A wafer slide runs on a ball guide and a toothed belt. This cover keeps hands out of them and separates them from the wafers above. Heights z count from the base's deck, y rearward from its front edge, x from the centre line.

- The base is 110 mm wide. Four 6 mm posts end at z 45 with M3 threads, at (±50, 5.5) and (±44, 248.5).
- An arm with a neck 10 mm wide rises through the cover and travels between y 32.5 and 217.5. Its head passes over the cover at z 48.
- The carriage below reaches z 41. It must stay free when a hand presses on the cover with 20 N.
- A hood closes the rear at y 255.
- The cover must come off toward the front while the arm and the optical heads stay in place.
- The rail is greased with the cover on.
- The motor drives the carriage with up to 24 N. The host's stop button and door interlocks cut it.
- Clean room, wiped with alcohol.
- 120 a year.

A folded tray does this job: 5052 sheet, 1 mm thick, laser-cut, bent at an inside radius of 1 mm and clear anodised. At 120 a year it needs no die.

This sheet wants about 3.5 mm between a cut edge and a bend, or folding pulls the edge out of shape. The slot therefore starts at y 6, 4 mm behind the front bend; a start at y 3 would leave only 1 mm. The front screw holes must sit over their posts, within 1.3 mm of the side bends. They are left out of the laser-cut blank and drilled after bending, before anodising, through a jig pinned in the two rear holes.

The slot is 16 mm wide, which leaves 3 mm on each side of the neck and gives access for grease. It runs out at the rear, and the tray has no rear wall. With its four screws out, the cover lifts slightly within the 2 mm under the arm's head and draws off forward past the neck.

The slot keeps out a hand but not a finger, which can reach the moving carriage. The cover therefore relies on the host's interlocks: the motor must be cut before anyone greases the rail or reaches in.

The open slot has a price: two long free lips. They sink an estimated 3.3 mm under 20 N, still to be tested, and the carriage runs 4 mm below them. The rear posts, nearer the centre, support the lips toward their open ends.

The top lies at z 46. The walls end 0.5 mm above the deck, so the tray rests on its posts alone. The front corners close in mitred seams, without welding. Their gap is 0.2 mm along the walls and opens to 1 mm at the bends.

The model, in FreeCAD:

```python
"""Cover. A tray, open at the rear, that draws out forward from under the arm and the optical heads. Origin: on the deck, under the middle of the front face."""

import math
import FreeCAD as App
import Part
from FreeCAD import Vector

CLEAR = {2: 2.4, 2.5: 2.9, 3: 3.4, 4: 4.5}
BASE_W = 110
COVER_L, COVER_TOP, COVER_GAP, COVER_T = 254, 46, 0.5, 1  # the hood's back closes its rear end
SLOT_W, SLOT_Y, SLOT_R = 16, 6, 5  # it starts clear of the front bend, and runs out at the rear, so that the cover draws off past the arm
CORNER_GAP, MITRE_STEPS = 0.2, 4
POST_X, POST_INSET = (50, 44), 5.5  # the rear pair stands nearer the slot's open end
POSTS = [(s * x, y) for x, y in zip(POST_X, (POST_INSET, COVER_L - POST_INSET)) for s in (-1, 1)]
SIDES = (-1, 1)


def slab(x, y, z):
    """A box between the limits x, y and z."""
    return Part.makeBox(abs(x[1] - x[0]), abs(y[1] - y[0]), abs(z[1] - z[0]), Vector(min(x), min(y), min(z)))


def span(width):
    return -width / 2, width / 2


def bend(centre, first, second, length, t):
    """A square bend of inside radius t about a line through centre, between two outward directions."""
    axis = first.cross(second)
    start, end = centre - axis * (length / 2), centre + axis * (length / 2)
    corners = [start + first * t, start + first * (2 * t), end + first * (2 * t), end + first * t]
    section = Part.Face(Part.makePolygon(corners + corners[:1]))
    return section.revolve(centre, axis, 90)


def mitre(t):
    """How far a bend runs on past the top to cover the round of its neighbour, at even steps down to its flange."""
    return [(2 * t + CORNER_GAP) * math.sin(k / MITRE_STEPS * math.pi / 2) - CORNER_GAP for k in range(MITRE_STEPS + 1)]


def mitred_bend(centre, out, length, t):
    """A bend along x, from a level top of that length down toward out, with both ends mitred."""
    sections, along, up = [], Vector(1, 0, 0), Vector(0, 0, 1)
    for k, run in enumerate(mitre(t)):
        angle = k / MITRE_STEPS * math.pi / 2
        radial = out * math.sin(angle) + up * math.cos(angle)
        side = along * (length / 2 + run)
        low, high = centre + radial * (t / 2), centre + radial * (3 * t)
        sections.append(Part.makePolygon([low - side, low + side, high + side, high - side, low - side]))
    envelope = Part.makeLoft(sections, True, False, False, 8)
    return bend(centre, out, up, 2 * length, t).common(envelope)


t, half, fold = COVER_T, BASE_W / 2, COVER_TOP - 2 * COVER_T
level = (COVER_TOP - t, COVER_TOP)

top = slab(span(BASE_W - 4 * t), (2 * t, COVER_L), level)
top = top.cut(slab(span(SLOT_W), (SLOT_Y, COVER_L), level))
corners = [e for e in top.Edges if abs(e.CenterOfMass.x) < SLOT_W and abs(e.Length - t) < 1e-6]
top = top.makeFillet(SLOT_R, corners)
for x, y in POSTS:  # the front pair is drilled after bending
    top = top.cut(Part.makeCylinder(CLEAR[3] / 2, 3 * t, Vector(x, y, COVER_TOP - 2 * t)))

parts = []
for s in SIDES:
    parts.append(bend(Vector(s * (half - 2 * t), COVER_L / 2 + t, fold), Vector(s, 0, 0), Vector(0, 0, 1), COVER_L - 2 * t, t))
    parts.append(slab((s * half, s * (half - t)), (t + CORNER_GAP, COVER_L), (COVER_GAP, fold)))
parts.append(mitred_bend(Vector(0, 2 * t, fold), Vector(0, -1, 0), BASE_W - 4 * t, t))
parts.append(slab(span(BASE_W), (0, t), (COVER_GAP, fold)))

result = top.multiFuse(parts).removeSplitter()
Part.show(result)
```
